Please design the piece that carries a sprung drive wheel on a 69 kg indoor robot; we need 300 a year. Datum: the wheel axle's centre at mid travel.

Two upright Ø12.7 rods stand 45 mm ahead of and behind it. Each takes a ball bushing 22.225 in diameter and 60.3 long, with a retaining ring that also seats a spring. The wheel's middle is 42 outboard of the rods. Its Ø16 axle has upright flats, 14 across, and a shoulder 14 outboard of the rods. A 9.53 thick cap closes the axle's seat from below with two M5 screws, 28 apart.

Travel is 10 up and 10 down. Rubber rings on the rods end the drop at 7.3 above the datum. A 30 high buffer with an M6 stud stands on the piece, and meets the deck at 112.3. At axle level the piece passes through a chassis window 56 long. The motor peaks at 12 N·m, and one wheel may carry 340 N.

The stops fix the height of the ears. Their underside is 17.3 above the axle, 10 over the rings, and their top is at 72.3, which leaves the buffer 10 from the deck. That gives 55 mm to hold each bushing.

I mill it from 6061 plate, since bushing bores and axle fork must be true to each other. At 28 thick, 2.9 of metal is left beside each bore. The bushings are bonded in, because a press fit would close their ball tracks.

Below the ears a 40 wide stem passes through the window with 8 clear on each side. Its fork is 14.2 wide for the 14 flats. The 12 N·m peak puts about 1.6 kN on opposite edges of the flats, which are 7.7 high, so they are held over the full 28. The fork's feet end 0.3 short of the axle's underside; the cap therefore bears on the axle and clamps it. Threads for the cap and the buffer are 12 deep.

CAD program (CadQuery, mm):

```python
"""Wheel slider. Rides on two rods in ball bushings; its fork takes the flats of the hub motor's axle. The origin is on the axle."""

import math
import cadquery as cq

PLATE = 4.76
PITCH = {3: 0.5, 4: 0.7, 5: 0.8, 6: 1}
THREAD_DEPTH = 12
LEAD_IN = 0.5
CHASSIS_Z = 82
CHASSIS_TOP = CHASSIS_Z + PLATE
WHEEL_D = 165
AXLE_D = 16
AXLE_FLATS = 14
AXLE_Z, SPRING_TRAVEL = WHEEL_D / 2, 10
ROD_Y = 45
SLIDER_T, SLIDER_EAR, SLIDER_STEM, CAP_SCREW_Y, RING_T = 28, 55, 20, 14, 3
EAR_Z = CHASSIS_TOP + RING_T + SPRING_TRAVEL
BUSH_D = 22.225


def tan(angle):
    return math.tan(math.radians(angle))


def tapped(d, depth):
    """A blind thread from z = 0 down, with the drilled hole under it."""
    core, end = (d - PITCH[d]) / 2, depth + 3 * PITCH[d]
    return (
        cq.Workplane("XZ")
        .polyline([(0, 0), (0, -end - core * tan(31)), (core, -end), (core, -depth), (d / 2, -depth), (d / 2, 0)])
        .close()
        .revolve(360, (0, 0, 0), (0, 1, 0))
    )


SLIDER_TOP, SLIDER_FOOT = EAR_Z + SLIDER_EAR - AXLE_Z, 0.3 - AXLE_D / 2


def slider_outline():
    ear, half, fork = EAR_Z - AXLE_Z, ROD_Y + SLIDER_T / 2, AXLE_FLATS / 2 + 0.1
    right = [(fork, AXLE_D / 2), (fork, SLIDER_FOOT), (SLIDER_STEM, SLIDER_FOOT), (SLIDER_STEM, ear), (half, ear), (half, SLIDER_TOP)]
    return cq.Workplane("YZ").polyline(right + [(-y, z) for y, z in right[::-1]]).close()


slider = (
    slider_outline()
    .extrude(SLIDER_T / 2, both=True)
    .edges("|X and (not <Z) and (not <Y) and (not >Y)")
    .fillet(4.9)
    .edges("|X and (<Y or >Y)")
    .fillet(2)
)
slider = (
    slider.copyWorkplane(cq.Workplane("XY", origin=(0, 0, SLIDER_TOP)))
    .pushPoints([(0, -ROD_Y), (0, ROD_Y)])
    .cskHole(BUSH_D, BUSH_D + 2 * LEAD_IN, 90)
)
slider = slider.cut(tapped(6, THREAD_DEPTH).translate((0, 0, SLIDER_TOP)))
cap_screw = tapped(5, THREAD_DEPTH).rotate((0, 0, 0), (1, 0, 0), 180)
for side in (-1, 1):
    slider = slider.cut(cap_screw.translate((0, side * CAP_SCREW_Y, SLIDER_FOOT)))

result = slider
```
